Each shoulder drive of a delta robot hangs from the underside of a base plate. Design the piece that joins the two.

Datum: the reducer's axis, level, with the base plate's underside 80 mm above it.

- Reducer: 90 mm pilot; 118 mm flange; eight M5 screws on a 109 mm circle, the first 22.5 degrees from level, put in from the motor's side.
- Base plate, 20 mm thick: three M10 x 40 screws from above, at -46, 0 and 46 mm across the axis, plus being to the right as seen from the motor; two 6 mm dowels at -23 and 25, pressed 11 mm into this piece and standing 9 mm into the plate.
- The robot's arm turns 25 mm in front of the reducer's flange face.
- A motor cover is held by two M4 button-head screws from the arm's side, 53 mm to each side and 42 above.
- Peak torque 150 Nm; arm force ±590 N, upright, 54 mm before the flange; drive 6.6 kg, mostly behind it.
- 60 a year.

The arm leaves 25 mm in front of the flange. A 20 mm plate uses that and keeps 5 mm clear, or 2.8 mm over the 2.2 mm heads of the cover's screws. It stands upright, square at the top to meet the base plate and round below, at 63 mm radius, to follow the flange.

At 60 a year it is milled from 6061-T6. The 90 mm seat is bored through, so the pilot centres the reducer. The eight M5 threads are 14 mm deep and don't break through to the arm's side.

The top edge takes the three M10 threads, 23 mm deep. The screws engage over 20 mm, twice their diameter, as aluminium threads need. Peak torque pulls an outer screw with about 150 / 0.092 = 1.6 kN, far below its clamping.

Across the 20 mm foot, 590 N x 44 mm plus 6 Nm of overhang makes 32 Nm, which the clamped screws hold. The dowels set the drive's place, so it returns there after service.

The model, in build123d:

```python
"""Drive bracket. z is the reducer's axis, from the plate's face on the arm's side toward the motor; y points up to the base plate."""

from math import cos, radians, sin
from build123d import *

BASE_RISE = 80
BRACKET_R = 63
BRACKET_T = 20
BRACKET_SCREWS, BRACKET_DOWELS, COVER_SCREWS = (-46, 0, 46), (-23, 25), [(-53, 42), (53, 42)]
REDUCER_D = 90
REDUCER_PCD = 109
G18, G18_PITCH = 9.73, 0.907  # G1/8 pipe thread
PITCH = {3: 0.5, 4: 0.7, 5: 0.8, 6: 1, 8: 1.25, 10: 1.5, 12: 1.75, G18: G18_PITCH}
CLEAR = {3: 3.4, 4: 4.5, 5: 5.5, 6: 6.6, 8: 9, 10: 11, 12: 13.5}
Y = Vector(0, 1, 0)
Z = Vector(0, 0, 1)
CUT, BASED = Mode.SUBTRACT, (Align.CENTER, Align.CENTER, Align.MIN)


def polar(radius, angle, z=0):
    return Vector(radius * cos(radians(angle)), radius * sin(radians(angle)), z)


def circle_of(diameter, count, start=0, z=0):
    return [polar(diameter / 2, start + 360 * k / count, z) for k in range(count)]


def aimed(point, way, across=None):
    """A place whose z axis points the given way."""
    return Plane(origin=Vector(point), x_dir=across, z_dir=way).location


def disc(diameter, z0, z1, mode=Mode.ADD):
    with Locations((0, 0, z0)):
        Cylinder(diameter / 2, z1 - z0, align=BASED, mode=mode)


def bosses(diameter, points, way, length, mode=Mode.ADD):
    with Locations(*[aimed(p, way) for p in points]):
        Cylinder(diameter / 2, length, align=BASED, mode=mode)


def holes(diameter, points, way, depth):
    bosses(diameter, points, way, depth, CUT)


def tapped(size, points, way, depth):
    """Blind threads, with the tap drill two pitches deeper."""
    holes(size, points, way, depth)
    holes(round(size - PITCH[size] + 0.001, 1), points, way, depth + 2 * PITCH[size])


def outline(points, plane=Plane.XY):
    """A closed sketch. A third number makes the way to that point an arc: positive turns clockwise."""
    with BuildSketch(plane) as sketch:
        with BuildLine():
            for a, b in zip(points, points[1:] + points[:1]):
                RadiusArc(a[:2], b[:2], b[2]) if len(b) == 3 else Line(a[:2], b[:2])
        make_face()
    return sketch.sketch


def horseshoe(radius, top, corner, z):
    """The section of a drive's bracket and cover: round below the axis, square above it."""
    points = [(-radius, 0), (0, -radius, -radius), (radius, 0, -radius), (radius, top - corner), (radius - corner, top, -corner), (corner - radius, top), (-radius, top - corner, -corner)]
    return outline(points, Plane.XY.offset(z))


with BuildPart() as part:
    extrude(horseshoe(BRACKET_R, BASE_RISE, 2, 0), BRACKET_T)
    disc(REDUCER_D, 0, BRACKET_T, CUT)
    chamfer(part.edges().filter_by(GeomType.CIRCLE).filter_by(lambda e: abs(e.radius - REDUCER_D / 2) < 0.01).sort_by(Axis.Z)[-1], 0.5)
    tapped(5, circle_of(REDUCER_PCD, 8, 22.5, BRACKET_T), -Z, 14)
    holes(CLEAR[4], COVER_SCREWS, Z, BRACKET_T)
    tapped(10, [(u, BASE_RISE, BRACKET_T / 2) for u in BRACKET_SCREWS], -Y, 23)
    holes(6, [(u, BASE_RISE, BRACKET_T / 2) for u in BRACKET_DOWELS], -Y, 12)

result = part.part
```
